Shoulder-to-elbow link of a 50 kg palletizing robot, 200 a year. Datum: shoulder axis, middle plane; x to the elbow, y forward, z to the near side; mm.

- Near drive: face at z 112, spigot 130, twelve M12 on 166.
- Far side: a crank hub in a ball bearing 150 × 190 × 20, z −105 to −85, its outer ring floating 1 each way; cover ring, six M5 on 208.
- The crank's web swings within |z| 55, 22° to 145° behind x. Its pin, 300 out, reaches z −71. Its stop dog passes round the far bearing's seat, outside radius 124 and out to z −122.
- Elbow: shaft 40 at x 900, clamped at z ±57, in a fork 120 wide whose floor is 66 from the axis.
- M8 buffers at (281, −37) and (754, −74), facing back, the second turned 11° toward the elbow.
- The turret's stops are met at radius 155, z 107, 153° behind x.
- Five lines leave forward near x 780.
- Their clamps sit inside at (200, 92), facing back, and at (750, 6), facing forward and 13° toward the elbow: two M5 each, at z ±25. Two M6 earth screws stand beside the first, at z ±44.
- A mastering pin of 8 comes from the turret and enters the near side at (190, 14), z 106.

Peak drive torque 3,920 N m; each waist swing twists the arm by 780 N m.

A long hollow piece with a forked foot, two bores and several seats suits a cored sand casting. Aluminium A356 keeps the moving mass down, and 200 a year repays patterns.

The foot is open behind, with 110 mm between its legs for the crank. The near leg has threads 28 mm deep for the drive's screws. The far leg's bearing seat is 22 mm long, so the outer ring can float. A local pocket in the back wall lets the crank's pin in.

Above the foot the arm is a box with 9 mm walls. It narrows toward the elbow, where the lines leave through a window of 116 × 64 mm. The window opens the box just where the waist twists it, so the walls there grow to 14 mm and the window's corners are well rounded. A 24 mm cross wall backs the lower buffer, and a rib the upper.

The head has a 60 mm radius, 6 mm clear of the fork's floor. The stop dog is cast on the near leg, with filleted roots.

The model, in build123d:

```python
"""Lower arm."""

import functools
import math
from build123d import *

def polar(radius, angle, centre=(0, 0)):
    return (centre[0] + radius * math.cos(math.radians(angle)), centre[1] + radius * math.sin(math.radians(angle)))


def bolt_circle(diameter, count, start=0, centre=(0, 0)):
    return [polar(diameter / 2, start + k * 360 / count, centre) for k in range(count)]


def corners(x, y, centre=(0, 0)):
    return [(centre[0] + a * x, centre[1] + b * y) for a, b in ((1, 1), (-1, 1), (-1, -1), (1, -1))]


PITCH = {3: 0.5, 4: 0.7, 5: 0.8, 6: 1, 8: 1.25, 10: 1.5, 12: 1.75, 16: 2}
DRAFT = 1.5
TOOLING_D = 6.6  # the holes by which a casting is screwed down for machining
FLOAT = 1  # the room at each side of a bearing's outer ring that is free to find its place
ZERO_D = 8  # an axis is mastered where a ground pin of this size passes its pair of reamed holes
LOWER_ARM = 900
CRANK, TAIL_BEND = 300, 9.5
EYE_D = 76
EYE_W = 46
LUG_W, EYE_GAP = 40, 2
PIN_HEAD_T = 6
CRANK_LUG_X = -EYE_W / 2 - EYE_GAP - LUG_W
ELBOW_D = 40
HEAD_HALF = 57
OUTPUT_X = 112
OUTPUT_D = 204
OUTPUT_PILOT_D = 130
CASE_X = 180
ARM_SCREWS = bolt_circle(166, 12, 15)
CRUSH_D = 20
CRUSH_H = 30
BUFFER_STUD = 12
DOG_R, DOG_X, DOG_HALF = 155, 107, 22
DOG_TIP = DOG_R + 20
DOG_FOOT = DOG_X - 23
DOG_END = DOG_X + 15
DOG_FILLET = 12
ARM_DOG_ANGLE = -153
CLOSED_ANGLE, OPEN_ANGLE = 30, 155  # between the two arms
TOP = (Align.CENTER, Align.CENTER, Align.MAX)


def above(z):
    """A face at that height which looks up."""
    return Plane.XY.offset(z)


def below(z):
    """A face at that height which looks down; its y runs against the piece's."""
    return Plane((0, 0, z), x_dir=(1, 0, 0), z_dir=(0, 0, -1))


def facing(way, x, y):
    """A face of a link that looks up (1) or down (-1) in the link's side view, with its origin on the middle plane."""
    return Plane((x, y, 0), x_dir=(1, 0, 0), z_dir=(0, way, 0))


def flipped(points):
    return [(x, -y) for x, y in points]


def belt(circles):
    """The outline that a belt takes round circles (x, y, radius), counter-clockwise; a negative radius is a hollow corner."""
    runs = []
    for (x0, y0, r0), (x1, y1, r1) in zip(circles, circles[1:] + circles[:1]):
        normal = math.degrees(math.atan2(y1 - y0, x1 - x0) - math.acos((r0 - r1) / math.hypot(x1 - x0, y1 - y0)))
        runs.append((polar(r0, normal, (x0, y0)), polar(r1, normal, (x1, y1)), polar(1, normal + 90)))
    with BuildSketch() as outline:
        with BuildLine():
            for (start, end, way), following in zip(runs, runs[1:] + runs[:1]):
                Line(start, end)
                if math.dist(end, following[0]) > 1e-6:
                    TangentArc(end, following[0], tangent=way)
        make_face()
    return outline.face()


def slab(outline, low, high, parting=0, edge=0):
    """A cast plate between two heights, with draft away from the parting and its outer edges rounded."""
    with BuildPart() as plate:
        start = min(max(parting, low), high)
        for end in (low, high):
            if end != start:
                extrude(Pos(0, 0, start) * outline, abs(end - start), dir=(0, 0, math.copysign(1, end - start)), taper=DRAFT)
        if edge:
            fillet([e for e in plate.edges().filter_by(Plane.XY) if abs(e.center().Z - start) > 1], edge)
    return plate.part


def disc(centre, radius):
    with BuildSketch() as outline:
        with Locations(centre):
            Circle(radius)
    return outline.face()


def chamfered(profile):
    """A profile of (radius, z), with the corners cut that name a chamfer as their third size."""
    points = []
    for before, point, after in zip(profile[-1:] + profile[:-1], profile, profile[1:] + profile[:1]):
        if len(point) == 2:
            points.append(point)
        else:
            points += [tuple(p + (q - p) * point[2] / math.dist(point[:2], other[:2]) for p, q in zip(point[:2], other)) for other in (before, after)]
    return points


def turn(profile, at=(0, 0), mode=Mode.ADD):
    """Revolves a profile about an upright axis."""
    with BuildSketch(Plane.XZ) as half:
        Polygon(*chamfered(profile), align=None)
    revolve(Pos(at) * half.sketch, Axis((*at, 0), (0, 0, 1)), mode=mode)


def turned(profile, at=(0, 0)):
    with BuildPart() as piece:
        turn(profile, at)
    return piece.part


def sink(face, points, profile):
    """Holes of one profile (radius, depth) in a face."""
    with BuildPart() as hole:
        turn([(0, 0), *[(r, -depth) for r, depth in profile], (0, -profile[-1][1])])
    with Locations(face), Locations(*points):
        add(hole.part, mode=Mode.SUBTRACT)


def drill(face, points, diameter, depth, lead=0):
    sink(face, points, [(diameter / 2 + lead, 0)] * bool(lead) + [(diameter / 2, lead), (diameter / 2, depth)])


def tap_drill(size):
    return round(size - PITCH[size] + 0.001, 1)


def tap(face, points, size, depth):
    """Blind threads; the core hole runs on for three pitches."""
    sink(face, points, [(size / 2, 0), (size / 2, depth), (tap_drill(size) / 2, depth), (tap_drill(size) / 2, depth + 3 * PITCH[size])])


ZERO_HOLE = (190, 14)
ARM_ROWS = [(0, -116, 119, 88), (120, -88, 118, 88), (250, -68, 117, 88), (660, -63, 112, 88), (692, -62, 106, 72), (800, -61, 82, 54), (LOWER_ARM, -58, 58, 54)]  # X, back, front, half width
ARM_HALF, ARM_WALL, FOOT_R, HEAD_R, SLOT_HALF = 88, 9, 120, 60, 55
NECK_WALL = 14  # where the box narrows and the window opens it; every swing of the waist twists it
FAR_LEG_X, CRANK_BEARING = -106, (150, 190, 20)  # bearing 61830
RETAINER_SCREWS = bolt_circle(208, 6)
ZERO_PAD, ZERO_TOP = [(150, 92, 10), (128, 10, 10), (196, 10, 14)], 106
ARM_TOOLING = [(350, -30), (640, -30), polar(DOG_R, ARM_DOG_ANGLE)]
WINDOW_AT, WINDOW_TILT, WINDOW_SIZE, WINDOW_CORNER = (783, 86), -13, (116, 64), 30
ARM_WINDOW = Plane((*WINDOW_AT, 0), x_dir=(*polar(1, WINDOW_TILT), 0), z_dir=(*polar(1, WINDOW_TILT + 90), 0))
FOOT_PAD, ARM_RIB, PAD_W = facing(-1, 200, 92), Plane((750, 6, 0), x_dir=-ARM_WINDOW.x_dir, z_dir=ARM_WINDOW.z_dir), 20
LINE_SCREWS, BOND_SCREWS = [(0, 25), (0, -25)], [(0, -44), (0, 44)]
HEEL_R, HEEL_ANGLE, HEEL_SLOPE = 174, 11.5, -14
CLOSED_STOP = facing(-1, *polar(CRANK, TAIL_BEND - CLOSED_ANGLE)).offset(-EYE_D / 2 - CRUSH_H)
OPEN_STOP = Plane((*polar(HEEL_R, HEEL_ANGLE - OPEN_ANGLE, (LOWER_ARM, 0)), 0), z_dir=(*polar(1, HEEL_SLOPE + 90 - OPEN_ANGLE), 0)).offset(-CRUSH_H)
CROSS_WALL, CROSS_WALL_DEPTH, CROSS_WALL_FILLET = 24, 75, 16  # behind the lower buffer, from side to side; the rib stands behind the upper one
PIN_POCKET_L, PIN_POCKET_CORNER = 124, 30  # the opening in the back wall that the crank's pin enters


def arm_box(box_wall=0, neck_wall=0):
    """The box of the lower arm, with draft on front and back; with walls, the room in it."""
    with BuildPart() as box:
        for x, back, front, half in ARM_ROWS:
            wall = neck_wall if half < ARM_HALF else box_wall
            rise = (half - wall) * math.tan(math.radians(DRAFT))
            side = [(back + wall + rise, half - wall), (front - wall - rise, half - wall)]
            with BuildSketch(Plane.YZ.offset(x - wall / 3)) as section:
                Polygon((back + wall, 0), *flipped(side), (front - wall, 0), *side[::-1], align=None)
                fillet([v for v in section.vertices() if abs(v.Y) > 1], 18 - box_wall)
        loft(ruled=True)
    return box.part


def dog(buttress, low):
    """A stop dog along X. It stands with fillets on a buttress of that outline, which passes inside the turret's lugs."""
    half = lambda z: DOG_HALF + (DOG_X - z) * math.tan(math.radians(DRAFT))
    flank = [(150, 0, 0), (150, DOG_FOOT, 0), (half(DOG_FOOT + DOG_FILLET) + DOG_FILLET, DOG_FOOT + DOG_FILLET, -DOG_FILLET), (half(DOG_END + 5), DOG_END + 5, 0)]
    with BuildPart() as piece:
        add(slab(belt(buttress), low, DOG_END))
        extrude(Plane.YZ * belt(flank + [(-y, z, r) for y, z, r in flank[::-1]]), DOG_TIP + 5, dir=(1, 0, 0), mode=Mode.INTERSECT)
        turn([(0, OUTPUT_X - 2), (OUTPUT_D / 2 + 5, OUTPUT_X - 2), (DOG_R - 20, DOG_END), (0, DOG_END)], mode=Mode.SUBTRACT)
    return piece.part


@functools.cache
def lower_arm_skin(stock=0):
    with BuildPart() as arm:
        add(arm_box())
        add(slab(disc((0, 0), FOOT_R + 1), 2 - ARM_HALF, ARM_HALF - 2, edge=6))
        add(slab(disc((LOWER_ARM, 0), HEAD_R), 5 - HEAD_HALF, HEAD_HALF - 5, edge=10))
        turn([(0, 80), (114, 80), (104 - stock / 3, OUTPUT_X + stock), (0, OUTPUT_X + stock)])
        add(slab(disc((0, 0), 114), FAR_LEG_X - stock, -60))
        add(slab(disc((LOWER_ARM, 0), 36), -HEAD_HALF - stock, HEAD_HALF + stock))
        add(slab(belt(ZERO_PAD), ARM_HALF - 7, ZERO_TOP, edge=3))
        with Locations(Rot(0, 0, ARM_DOG_ANGLE)):
            add(dog([(50, -80, 22), (DOG_TIP - 24, -24, 22), (DOG_TIP - 24, 24, 22), (50, 80, 22)], SLOT_HALF - 1))
            add(slab(belt([(0, 0, 100), (124, -48, -25), (142, -18, 2), (142, 18, 2), (124, 48, -25)]), DOG_FOOT - 4, OUTPUT_X - 3))
        with Locations(OPEN_STOP):
            Cone(CRUSH_D / 2 + 18, CRUSH_D / 2 + 7, 20, align=TOP)
    return arm.part


@functools.cache
def lower_arm_cores():
    with BuildPart() as rib:
        with Locations((ARM_RIB.origin.X, -30, 0)):
            Box(PAD_W, 100, 2 * ARM_HALF)
        split(bisect_by=ARM_RIB, keep=Keep.BOTTOM)
    with BuildPart() as core:
        add(arm_box(ARM_WALL, NECK_WALL))
        add(rib.part, mode=Mode.SUBTRACT)
        with Locations((LOWER_ARM, 0, 0)):
            Cylinder(HEAD_R + 8, 200, mode=Mode.SUBTRACT)
        Cylinder(FOOT_R + 4, 200, mode=Mode.SUBTRACT)
        add(slab(belt([(-175, -150, 20), (280, -150, 20), (290, -50, 20), (125, 89, 20), (40, 90, 20), (-30, 112, -8), (-48, 160, 10), (-175, 150, 20)]), -SLOT_HALF, SLOT_HALF))
        add(slab(belt([(x, y, 32) for x, y in corners(PIN_POCKET_L / 2 - 32, 24, (CLOSED_STOP.origin.X, -74))]), CRANK_LUG_X - PIN_HEAD_T - 5, SLOT_HALF, edge=PIN_POCKET_CORNER))
        extrude(facing(1, 0, 60) * belt([(-50, 7 - SLOT_HALF, 6), (-20, 7 - SLOT_HALF, 6), (18, -22, 16), (18, 22, 16), (-20, SLOT_HALF - 7, 6), (-50, SLOT_HALF - 7, 6)]), 90)
        add(Pos(WINDOW_AT) * Rot(0, 0, WINDOW_TILT) * slab(belt([(x, y, 32) for x, y in corners(WINDOW_SIZE[0] / 2 - 32, 22)]), -WINDOW_SIZE[1] / 2, WINDOW_SIZE[1] / 2, edge=WINDOW_CORNER))
        turn([(0, -150), (80, -150), (86, -112), (86, -SLOT_HALF + 5), (0, -SLOT_HALF + 5)])
        turn([(0, SLOT_HALF - 5), (61, SLOT_HALF - 5), (61, 118), (55, 155), (0, 155)])
        with Locations(FOOT_PAD):
            Box(PAD_W, 112, 24, align=TOP, mode=Mode.SUBTRACT)
        x, z = CROSS_WALL / 2 + CROSS_WALL_FILLET, ARM_HALF - ARM_WALL - CROSS_WALL_FILLET + 1
        flank = [(x + 10, -ARM_HALF, 0), (x, -z, -CROSS_WALL_FILLET), (x, z, -CROSS_WALL_FILLET), (x + 10, ARM_HALF, 0)]
        extrude(CLOSED_STOP * belt(flank + [(-a, -b, r) for a, b, r in flank]), CROSS_WALL_DEPTH, dir=(0, 1, 0), mode=Mode.SUBTRACT)
    return core.part, turned([(0, -90), (14, -90), (16, -58), (16, 58), (14, 90), (0, 90)], at=(LOWER_ARM, 0))


near, far = above(OUTPUT_X), below(FAR_LEG_X)
with BuildPart() as arm:
    add(lower_arm_skin())
    add(lower_arm_cores(), mode=Mode.SUBTRACT)
    drill(near, [(0, 0)], OUTPUT_PILOT_D, OUTPUT_X - SLOT_HALF + 1, lead=1)  # right through, for the crank's screws and their driver
    tap(near, ARM_SCREWS, 12, 28)
    drill(far, [(0, 0)], CRANK_BEARING[1], CRANK_BEARING[2] + 2 * FLOAT, lead=1)
    drill(far, [(0, 0)], CRANK_BEARING[1] - 10, -FAR_LEG_X - SLOT_HALF + 1)
    tap(far, RETAINER_SCREWS, 5, 12)
    drill(above(HEAD_HALF), [(LOWER_ARM, 0)], ELBOW_D, 2 * HEAD_HALF, lead=1)
    drill(above(ZERO_TOP), [ZERO_HOLE], ZERO_D, 12)
    drill(above(CASE_X), ARM_TOOLING, TOOLING_D, 2 * CASE_X)
    for seat in (CLOSED_STOP, OPEN_STOP):
        tap(seat, [(0, 0)], 8, BUFFER_STUD + 2)
    for seat in (FOOT_PAD, ARM_RIB):
        tap(seat, LINE_SCREWS, 5, 12)
    tap(FOOT_PAD, BOND_SCREWS, 6, 12)

result = arm.part
```
